Design the top cover of a sealed electronics case on an unmanned boat. One is needed a year.

Datum: centre of the case, y forward, heights from its rim.

- Case: 366 x 596 mm outside, with a flat rim turned inward.
- Eight M5 nuts stand on the rim, with heads 3.5 mm high that serve as stops: at x ±143, y ±288 mm and at x ±173, y ±100 mm.
- Seal: sponge, 6 mm wide and 5 mm thick, its outer edge 15.5 mm inside the case's edge. It seals at 3.5 mm.
- Two antennas pass through: an M16 stud at x 0, y 235 mm, under a dome 118 mm across, and an M12 stud at x 148, y -263 mm.
- The case sheds 60 W through its walls and top.
- Rain, spray from the side, salt, full sun. It is taken off for service.

Heat has to leave through the top, so it is metal: one blank of 1.52 mm aluminium 5052, laser-cut and folded.

A flat sheet would bow up between screws, which are 286 mm apart on the short sides. A skirt folded down all round stiffens the edge and keeps side spray off the seal. It is 28 mm deep overall and ends 23 mm below the case's rim. With 1 mm of play on each side, the lid measures 371 x 601 mm.

The corners are left open by a narrow seam. They lie outside the seal, so they need no welding.

The sheet rests on the nuts' 3.5 mm heads, which set the seal's squeeze at 30% however hard the screws are turned. The eight screw holes are 6.6 mm, to absorb errors of folding and of the nuts' places. The antenna holes are 16.3 and 12.3 mm.

CAD program (CadQuery, mm):

```python
"""Case lid, drawn open side up. z = 0 is its outer face, which lies 5.02 mm above the case's rim once the lid is turned over.
DOME_AT and WHIP_AT count y from the boat's stern, where the case's centre is at CASE_Y."""

import cadquery as cq

SIDES = (-1, 1)
CASE_W = 366
CASE_L = 596
CASE_Y = 550
CASE_T = 1.52
LID_PLAY, LID_H, SEAM = 1, 28, 0.2
LID_W, LID_L = (v + 2 * (LID_PLAY + CASE_T) for v in (CASE_W, CASE_L))
CATCH_X = 143
LID_SCREW_IN = 10
SIDE_SCREW_Y = 100
LID_HOLE = 6.6
CATCH_SCREWS = [(i * CATCH_X, j * (CASE_L / 2 - LID_SCREW_IN)) for j in SIDES for i in SIDES]
SIDE_SCREWS = [(i * (CASE_W / 2 - LID_SCREW_IN), j * SIDE_SCREW_Y) for j in SIDES for i in SIDES]
DOME_AT, WHIP_AT = (0, 785), (148, 287)
GLAND_PLAY = 0.3


def channel(plane, width, height, t):
    """The section of a sheet bent to a U at an inside radius of one thickness."""
    return (
        cq.Workplane(plane)
        .moveTo(-width / 2, height)
        .vLineTo(2 * t)
        .tangentArcPoint((2 * t, -2 * t))
        .hLineTo(width / 2 - 2 * t)
        .tangentArcPoint((2 * t, 2 * t))
        .vLineTo(height)
        .hLineTo(width / 2 - t)
        .vLineTo(2 * t)
        .tangentArcPoint((-t, -t))
        .hLineTo(-width / 2 + 2 * t)
        .tangentArcPoint((-t, t))
        .vLineTo(height)
        .close()
    )


def make_pan(width, length, height, floor_holes):
    """A shallow open box of one sheet."""
    t, bend = CASE_T, 2 * CASE_T
    along = channel("YZ", length, height, t).extrude(width / 2 - bend, both=True)
    across = channel("XZ", width, height, t).extrude(length / 2 - bend, both=True)

    # above the corner reliefs the walls reach out to meet
    upper = cq.Workplane("XY", origin=(0, 0, bend + 1))
    side_walls = (
        upper.rarray(width - t, 1, 2, 1)
        .rect(t, length - 2 * (t + SEAM))
        .extrude(height - bend - 1)
    )
    end_walls = (
        upper.rarray(1, length - t, 1, 2)
        .rect(width - 2 * (t + SEAM), t)
        .extrude(height - bend - 1)
    )
    pan = along.union(across).union(side_walls).union(end_walls)

    for x, y, d in floor_holes:
        pan = pan.cut(cq.Workplane("XY").center(x, y).circle(d / 2).extrude(t))
    return pan


LID = (LID_W, LID_L, LID_H,  # folded open side up, and turned over about y
       [*((-x, y - CASE_Y, d + GLAND_PLAY) for (x, y), d in ((DOME_AT, 16), (WHIP_AT, 12))), *((x, y, LID_HOLE) for x, y in CATCH_SCREWS + SIDE_SCREWS)])

result = make_pan(*LID)
```
